An upright axis that lifts a plotter's pen needs a body to hold its rail and both end plates. Measured from mid-length on the back face, the carriers behind it have M3 threads at −50, 0 and +50, ±23.5 across, and 3 mm dowels at (−60, 10) and (15, 10). A 12 mm rail, 150 long with M3 holes at 25 pitch, lies 5 mm out from the back. Its guide block is 27 wide; the carriage is 31 wide from 16.5 mm out, and its wings spread sideways from 29 mm out. The end plates stand 160 mm apart, with M3 screws at ±22.5, 5 out, and ±17, 12 out. Two sensors need M2.5 threads at −40.5, −23.5, 21.5 and 38.5, at −23.5 across and 13 out. A drive pushing on its stops pulls the ends apart with 1350 N, which acts 33 mm out at the motor's end and 18.5 at the other, and puts 20 N m on the rail. 200 a year.

I extrude the channel in 6063 and mill only back, ends and rail seat. The die serves just 32 m a year, which is the price of a slim head without milling each channel from solid.

The inside is 32 mm wide, half a millimetre clear of the carriage on each side. Low ledges beside the guide block come within 0.5 mm of it and stop 1 mm short of the carriage, adding metal where it is free. Above them the walls are 3 mm thick and end at 28, just behind the wings.

The rail sits between 1.5 mm shoulders in a seat 0.5 mm wider than itself and is pushed against one. If two rail screws 50 mm apart took the 20 N m alone, each would see 400 N. Four M3 screws at each end hold the 1350 N, but not evenly. At the motor's end it pulls 33 mm out and tips the plate about its back edge with 44.6 N m, so the two screws at 12 take some 1600 N each and the two at 5 some 660. A stainless M3 of class 70 yields at about 2260 N, so they hold, with a factor of only 1.4. The foot is 54 mm wide, so the mounting counterbores leave only 0.5 mm at its edge; I accept that to keep the head narrow.

The model, in FreeCAD:

```python
"""Z body, laid along x with its upper end, the motor's, at +x; y is across it, and z rises from its back."""

import FreeCAD as App
import Part
from FreeCAD import Vector
import math

UP = Vector(0, 0, 1)
DOWN = Vector(0, 0, -1)
RIGHT = Vector(1, 0, 0)
LEFT = Vector(-1, 0, 0)
BOTH = (-1, 1)
PITCH = {2.5: 0.45, 3: 0.5, 4: 0.7, 5: 0.8}
CLEARANCE = {2.5: 2.9, 3: 3.4, 4: 4.5, 5: 5.5}
COUNTERBORE = {2.5: 5, 3: 6, 4: 7.5, 5: 8.8}
DRILL_POINT = 140
SLOT_PLAY, SLOT_TRAVEL = 0.02, 0.3  # the first dowel of a pair stands in a slot: its play across, and each way along


def tapped(size, way, point, depth):
    """A blind thread, with the drill that goes first."""
    core = size - PITCH[size]
    drilled = depth + 2 * PITCH[size]  # how deep the drill's full diameter goes
    tip = core / 2 / math.tan(math.radians(DRILL_POINT / 2))
    return [Part.makeCylinder(size / 2, depth, point, way),
            Part.makeCylinder(core / 2, drilled, point, way),
            Part.makeCone(core / 2, 0, tip, point + way * drilled, way)]


def clearance(size, way, point, depth, sink):
    return [Part.makeCylinder(CLEARANCE[size] / 2, depth, point, way),
            Part.makeCylinder(COUNTERBORE[size] / 2, sink, point, way)]


def slot(d, x, y, depth):
    """A slot along x that goes up from the back."""
    r = d / 2
    left, right = x - SLOT_TRAVEL, x + SLOT_TRAVEL
    a, b = Vector(left, y - r, 0), Vector(right, y - r, 0)
    c, e = Vector(right, y + r, 0), Vector(left, y + r, 0)
    wire = Part.Wire([
        Part.LineSegment(a, b).toShape(),
        Part.Arc(b, Vector(right + r, y, 0), c).toShape(),
        Part.LineSegment(c, e).toShape(),
        Part.Arc(e, Vector(left - r, y, 0), a).toShape(),
    ])
    return Part.Face(wire).extrude(UP * depth)


def mirrored(half):
    """A whole outline from the corners of its right half."""
    return [*half, *[(-y, z) for y, z in reversed(half)]]


width = 12  # of the rail
pitch = 25  # of the rail's screws
blade = 10  # keeps a limit sensor covered all the way to the stop
length = 160  # of the body
seat = 5  # rail seat
flange = 13
groove = 23.5  # sensor groove, from the middle
# right half of the body's section
half = ((27, 0), (27, 13), (25, 13), (25, 10.5), (22, 10.5), (22, 13), (20, 13), (20, 16), (19, 17), (19, 28), (16, 28), (16, 15.5), (14, 15.5), (14, 6.5))
ends = ((3, 22.5, 5), (3, 17, 12))  # end screws: size, y, z
base = (3, 4.5, (-50, 0, 50))  # base screws: size, sink, places
pins = ((-60, 10), (15, 10))  # two dowels in the floor, in a slot and a reamed hole, square the module to what carries it
rail_l = 150
travel = (-26, 24)  # of the carriage's middle
SHOULDER = 1.5  # beside a rail and beside a guide block
SEAT_PLAY = 0.5  # rails and blocks are pushed against the shoulder at +y and tightened; the other stands this far off
GROOVE_DEEP = 2.5
DOWEL = 3
END_THREAD = 8
SENSOR_EARS = 17


def rail_screws():
    count = int((rail_l - 12) // pitch) + 1
    return [(i - (count - 1) / 2) * pitch for i in range(count)]


def sensors():
    """The two limit sensors, one millimetre past the ends of the travel."""
    return [end + s * (blade / 2 + 1) for end, s in zip(travel, BOTH)]


def body_holes():
    size, sink, places = base
    floor = min(z for _, z in half[1:])
    holes = []
    for x in places:
        for s in BOTH:
            holes += clearance(size, DOWN, Vector(x, s * groove, flange), flange, sink)
    for x in rail_screws():
        holes.append(Part.makeCylinder(3 / 2, seat, Vector(x, 0, seat), DOWN))
    for x in sensors():
        for s in BOTH:
            holes += tapped(2.5, DOWN, Vector(x + s * SENSOR_EARS / 2, -groove, flange - GROOVE_DEEP), 6.5)
    for end, way in ((-1, RIGHT), (1, LEFT)):
        for size, y, z in ends:
            for s in BOTH:
                holes += tapped(size, way, Vector(end * length / 2, s * y, z), END_THREAD)
    first, second = pins
    holes.append(slot(DOWEL + SLOT_PLAY, *first, floor))
    holes.append(Part.makeCylinder(DOWEL / 2, floor, Vector(*second, 0), UP))
    return holes


def module_body():
    corners = [Vector(-length / 2, y, z) for y, z in mirrored(half)]
    body = Part.Face(Part.makePolygon(corners + corners[:1])).extrude(Vector(length, 0, 0))
    rail_seat = Part.makeBox(length, width + SEAT_PLAY, SHOULDER, Vector(-length / 2, -width / 2 - SEAT_PLAY, seat))
    return body.cut(rail_seat).cut(body_holes())


result = module_body()
Part.show(result)
```
